Over a rotor at 11,000 rpm, the inner half of a centrifuge's lid closes the chamber, carries the hinges and guides the air that the rotor draws in at the middle and drives outward. From the spindle, with y to the back and heights from the top of the chamber's collar (radius 106 to 108.5 mm), it meets fixed hinge posts 6.3 mm wide at x ±45.5, with 4 mm pins at y 104, 8 mm up; screw bosses of the outer shell at (±108, −32) and (±71, 91), 15.5 mm up; a window with a flange 38.6 mm across, 33 mm up; and a rubber seal that clips on a rim 2.1 mm thick, 4 mm up. A spring leg lifts it with 24 N at x ±54, 9 mm in front of each pin, it must stop on the deck, 4.7 mm below the collar's top, after opening 78 degrees, blood spray and 70% ethanol reach it, and 3,000 are made a year.

Hinges, air ducts and a sight tube in one part call for injection moulding, and 3,000 a year carry the mould. PC-ABS is tough enough for a lid that gets knocked. Most walls are 2.5 mm.

A tube of 33 mm bore rises to the window. Four notches, 18 mm wide, at its top let the rotor draw air from between the lid's halves. A wedge-shaped channel in the ceiling leads the spent air to an outlet 61 mm wide at the back. A wall on the upper side separates the two; without it the rotor would draw its own warm air in again.

At each hinge two knuckles straddle the post, with 0.8 mm of play in all. Their 4.2 mm pin holes are drilled after moulding, which saves side slides. The inner knuckle's heel is cut to land flat on the deck at 78 degrees, so no separate stop is needed. A lug beside the outer knuckle takes the spring's leg, and ribs in front of the knuckles stiffen their roots. Four ears meet the shell's bosses.

The part in CadQuery (millimetres):

```python
"""Lid liner."""

import cadquery as cq
from math import atan2, cos, degrees, hypot, radians, sin, tan

DRAFT = 1
SHUT_OFF = 4
ROOT_R = 0.8
COLLAR_Z = 198
SEAT_Z = 193.3
CHAMBER_R = 106
COLLAR_T = 2.5
LID_OPEN, HINGE_Y, HINGE_Z = 78, 104, 206
LID_H = 37
LID_WALL = 2.5
LINER_Z, LINER_TOP, SIGHT_D, WINDOW_T = 4, 15.5, 33, 1.5
LID_SCREWS = [(s * x, y) for x, y in ((108, -32), (71, 91)) for s in (1, -1)]
RIB_T, BAFFLE_TOP = 1.8, 30.5
PIN_D = 4
PIN_Z = HINGE_Z - COLLAR_Z
POST_X = 45.5
KNUCKLE_W = 4.5
KNUCKLE_GAP = 7
LID_SPRINGS = {s: (1.2, 4.3, -1.25 * s, 8 * 360 - LID_OPEN, 6, 9) for s in (1, -1)}


def outline(*corners):
    """A face through corners (x, y) or (x, y, radius)."""
    points = [c[:2] for c in corners]
    sketch = cq.Sketch().polygon(points + points[:1])
    for x, y, radius in (c for c in corners if len(c) == 3):
        sketch = sketch.vertices(cq.selectors.NearestToPointSelector((x, y, 0))).fillet(radius).reset()
    return sketch


def turned(*corners, arc=360):
    """A profile (r, z) revolved about z; an arc lies evenly about -y."""
    return (
        cq.Workplane("XZ")
        .placeSketch(outline(*corners))
        .revolve(arc, (0, 0, 0), (0, 1, 0))
        .rotate((0, 0, 0), (0, 0, 1), -90 - arc / 2)
    )


def block(x, y, width, depth, tip, root, draft=DRAFT):
    """A rib or slot, width by depth at its tip, that widens toward its root."""
    grow = 2 * abs(root - tip) * tan(radians(draft))
    return (
        cq.Workplane("XY", origin=(x, y, tip))
        .rect(width, depth)
        .workplane(offset=root - tip)
        .rect(width + grow, depth + grow)
        .loft(ruled=True)
    )


def channel(grow):
    """The wedge in the liner's ceiling that leads air to the outlet."""
    wires = [
        cq.Wire.makePolygon(
            [(1 + side, 27, z), (24 + side, 94, z), (-24 - side, 94, z), (-1 - side, 27, z)],
            close=True,
        )
        for z, side in ((13.5, 9 + grow), (21.5 + grow, grow / 2))
    ]
    return cq.Workplane(obj=cq.Solid.makeLoft(wires, True))


def air_outlet():
    return block(0, 96, 61, 7, 8, 26, SHUT_OFF)


def air_inlets():
    """Notches under the window, through which the rotor draws air from between shell and liner"""
    top = LID_H - LID_WALL - WINDOW_T
    return block(0, 0, 18, 44, top - 3, top + 1).union(block(0, 0, 44, 18, top - 3, top + 1))


def meets(edge, *bodies):
    """Whether the middle of an edge lies on all the bodies."""
    middle = cq.Vertex.makeVertex(*edge.positionAt(0.5).toTuple())
    return all(middle.distance(body.val()) < 1e-3 for body in bodies)


drilled = True

sight, outer, top = SIGHT_D / 2, CHAMBER_R + COLLAR_T, LID_H - LID_WALL - WINDOW_T
ceiling = [(sight, 17), (sight + 3, 17, 2), (26, 21.5, 10), (CHAMBER_R, 13, 4), (CHAMBER_R + 0.2, LINER_Z)]
# the knuckle's heel lands on the deck when the lid is open
heel = [
    (HINGE_Y + (HINGE_Z - SEAT_Z + (z - PIN_Z) * cos(radians(LID_OPEN))) / sin(radians(LID_OPEN)), z)
    for z in (11, LINER_TOP)
]
wire, coil, *_ = LID_SPRINGS[1]
front = [(91, LINER_TOP), (91, LINER_Z), (HINGE_Y - 6, LINER_Z), (HINGE_Y - 5.5, 1, 1.5)]
inner_knuckle = outline(*front, (HINGE_Y + 7, 1, 4), *heel)
outer_knuckle = outline(*front, (HINGE_Y + 7, 1, 3), (HINGE_Y + 7.5, LINER_TOP))
hinge = (
    cq.Workplane("YZ", origin=(POST_X, 0, 0))
    .placeSketch(inner_knuckle)
    .extrude(-10)
    .union(cq.Workplane("YZ", origin=(POST_X, 0, 0)).placeSketch(outer_knuckle).extrude(10))
    .intersect(block(POST_X, HINGE_Y, KNUCKLE_GAP + 2 * KNUCKLE_W - 0.2, 40, 0, top, 0.6))
    .union(block(POST_X - 0.5, 91, 23, LID_WALL, LINER_Z, LINER_TOP))
    .union(block(35, 96, LID_WALL, 11, LINER_Z, LINER_TOP))
    # the spring's leg lifts this lug
    .union(block(POST_X + 8.5, HINGE_Y - 9, 4.8, 5, PIN_Z + coil + wire / 2, LINER_TOP))
)

# a wall that keeps spent air from the inlets, and ribs in front of the knuckles
ribs = block(0, 88, 72, RIB_T, BAFFLE_TOP, LINER_TOP - 1)
for s in (1, -1):
    ribs = ribs.union(block(s * 36, 65, RIB_T, 60, BAFFLE_TOP, LINER_TOP - 1))
ribs = ribs.edges(cq.selectors.BoxSelector((-36, 86, 20), (36, 90, 25))).fillet(LID_WALL / 2)
for x, y in ((41, 65), (51, 64)):
    for s in (1, -1):
        ribs = ribs.union(block(s * x, y, RIB_T, 60, 28, LINER_TOP - 1))

dome = turned(
    (0, top),
    (0, LINER_Z),
    (outer - 0.2, LINER_Z),
    (outer, LINER_TOP),
    (CHAMBER_R, LINER_TOP),
    (25.5, 24, 8),
    (sight + 2.5, 20, ROOT_R),
    (sight + 2, top),
).union(channel(LID_WALL))
liner = dome.union(ribs).edges().filter(lambda e: meets(e, dome, ribs)).fillet(ROOT_R)
liner = (
    liner.cut(turned((0, top), (sight - 0.3, top), *ceiling, (0, LINER_Z)))
    .cut(air_inlets())
    .cut(channel(0))
    .cut(air_outlet())
)
rim = turned(
    (CHAMBER_R + 0.2, LINER_Z),
    (CHAMBER_R + 0.3, 1.5),
    (outer - 0.3, 1.5),
    (outer - 0.2, LINER_Z),
    arc=36,
).rotate((0, 0, 0), (0, 0, 1), 180)
liner = liner.union(rim).union(hinge).union(hinge.mirror("YZ"))
for s in (1, -1):
    liner = liner.cut(block(s * POST_X, HINGE_Y + 4, KNUCKLE_GAP - 0.15, 30, 20, 0, 0.6))

tabs = cq.Sketch()
for x, y in LID_SCREWS:
    tabs = tabs.push([(0.95 * x, 0.95 * y)]).slot(0.1 * hypot(x, y), 7, degrees(atan2(y, x))).reset()
tabs = tabs.circle(CHAMBER_R + 1, mode="s").reset().push(LID_SCREWS).circle(1.6, mode="s").reset()
liner = liner.union(cq.Workplane("XY", origin=(0, 0, LINER_TOP)).placeSketch(tabs).extrude(-LID_WALL))

if drilled:
    for x in (POST_X, -POST_X):
        liner = liner.cut(
            cq.Workplane("YZ", origin=(x, HINGE_Y, PIN_Z))
            .circle(PIN_D / 2 + 0.1)
            .extrude((KNUCKLE_GAP + 2 * KNUCKLE_W + 0.2) / 2, both=True)
        )

result = liner
```
